A bent steel tube, 28 mm across, forms the rear legs of a 150 kg drone. Two blocks hold it under the tail end of the fuselage, and this is one of them.

Datum: the firewall's rear face, and the height of the tube's axis. The tube runs sideways, with its axis 16 mm behind the firewall. It has a bushed cross hole for one M8 bolt, fore and aft through its centre. The firewall's lower edge is at least 41 mm above the axis. The firewall is 3 mm aluminium. Ahead of it a frame of 12 mm birch plywood offers two M6 threads, 73 and 148 mm above the axis: T-nuts, whose 19 mm flanges lie on the frame's front face.

In a hard landing on both feet the tube pushes up with 2.4 kN, and drag adds 0.8 kN aft. Both act at the foot, 322 mm below the axis and 102 mm behind it. Wet grass and mud are normal. 48 a year.

The upward push should reach the block, not its bolt. So the lower end is a fork, 28.4 mm between its lips, with a flat crown 14 mm above the axis, where the tube bears. The M8 bolt, in an 8.2 mm hole, keeps the tube in and stops it turning: the foot's load puts (0.8 × 322 + 2.4 × 102) / 35.4 = 14 kN on each lip. That is close to what lip and bolt can bear, and has to be tested. The lips are 7 mm thick; the front one reaches 5 mm under the firewall.

Above the fork the block is 32 mm deep up to its top. Half of that would be enough under the two M6 screw heads, but not against bending. At the lower screw the foot's load bends a block 16 mm deep with 0.8 × 395 + 2.4 × 110 = 580 N m, and the 23.4 × 16² / 6 = 998 mm³ beside the hole then see 580 MPa, twice what 6061-T6 bears before it yields (276 MPa). Such a block breaks in a hard landing. At 32 mm the load bends it with 0.8 × 395 + 2.4 × 102 = 561 N m, and 23.4 × 32² / 6 = 3994 mm³ see 140 MPa, about half the yield. The same load pulls the lower screw with about (0.8 × 470 + 2.4 × 118) / 75 = 8.8 kN, so the frame needs a good seat for its thread. A T-nut's flange is none: on its 239 mm² the pull makes 37 MPa, and birch plywood crushes at some 10 MPa. So the frame's designer is asked to replace both T-nuts by lock nuts on an aluminium strip, 45 mm wide, 98 mm high and 6 mm thick, centred on the screws on the frame's front face, with 6.6 mm holes through strip and frame. Even if only 45 × 23 mm of it round the lower nut bear, less the hole, the pull makes 8800 / 1001 = 8.8 MPa, just under what crushes the plywood. Without the strip the lower T-nut sinks into the frame in a hard landing. The screws are M6 × 65: block, firewall, frame and strip take 32 + 3 + 12 + 6 = 53 mm, and the rest is for the nut.

Width is 30 mm. The neck has 7 mm radii against cracks. It is milled from 6061 bar in two set-ups and anodised black for the mud.

CAD program (FreeCAD, mm):

```python
"""Rear gear block."""

import FreeCAD as App
import Part
from FreeCAD import Vector

CLEAR = {3: 3.4, 4: 4.5, 6: 6.6, 8: 9}
LEG = (28, 2)
GEAR_Z = 322
BOW_Y = 16
GEAR_SCREWS_Z = ((395, 497), (395, 470))  # over the ground, in the drone's front blocks and in these: drag on the feet twists them
REAR_BLOCK = (30, 2 * BOW_Y)  # wide, and deep up to the top: the foot's load bends it at the lower screw
FORK_GAP = LEG[0] + 0.4
FORK_LIP = 7
BOW_HOLE = 8.2


def rod(start, way, d, length):
    return Part.makeCylinder(d / 2, length, Vector(*start), Vector(*way))


def window(x, y, radius, height):
    """A rounded block between two values of x and two of y, halfway through z = 0."""
    block = Part.makeBox(x[1] - x[0], y[1] - y[0], height, Vector(x[0], y[0], -height / 2))
    corners = [e for e in block.Edges if e.BoundBox.ZLength > height / 2]
    return block.makeFillet(radius, corners)


def around(middle, size):
    return middle - size / 2, middle + size / 2


REAR_BLOCK_Z = (-13, 8, 18, GEAR_SCREWS_Z[1][1] + 11 - GEAR_Z)  # over the bow's axis: end of the fork, its shoulders, their top, the block's top


def make_rear_block():
    """x runs aft from the firewall's rear face, y up from the axis of the tube (the bow), and z sideways from the block's middle"""
    (wide, deep), (lip, shoulder, neck, top) = REAR_BLOCK, REAR_BLOCK_Z
    front, back = around(deep / 2, FORK_GAP + 2 * FORK_LIP)
    points = [(front, lip), (back, lip), (back, shoulder), (deep, neck), (deep, top), (0, top), (0, neck), (front, shoulder)]
    outline = Part.makePolygon([Vector(x, y, -wide / 2) for x, y in points + points[:1]])
    block = Part.Face(outline).extrude(Vector(0, 0, wide))

    necks = [e for e in block.Edges if any(e.CenterOfMass.distanceToPoint(Vector(x, neck, 0)) < 0.01 for x in (0, deep))]
    block = block.makeFillet(7, necks)

    # The bow lies against the crown of the fork.
    block = block.cut(window(around(deep / 2, FORK_GAP), (2 * lip, LEG[0] / 2), 7, 2 * wide))

    for z in GEAR_SCREWS_Z[1]:
        block = block.cut(rod((-deep / 2, z - GEAR_Z, 0), (1, 0, 0), CLEAR[6], 2 * deep))
    return block.cut(rod((-deep, 0, 0), (1, 0, 0), BOW_HOLE, 3 * deep))


result = make_rear_block()
Part.show(result)
```
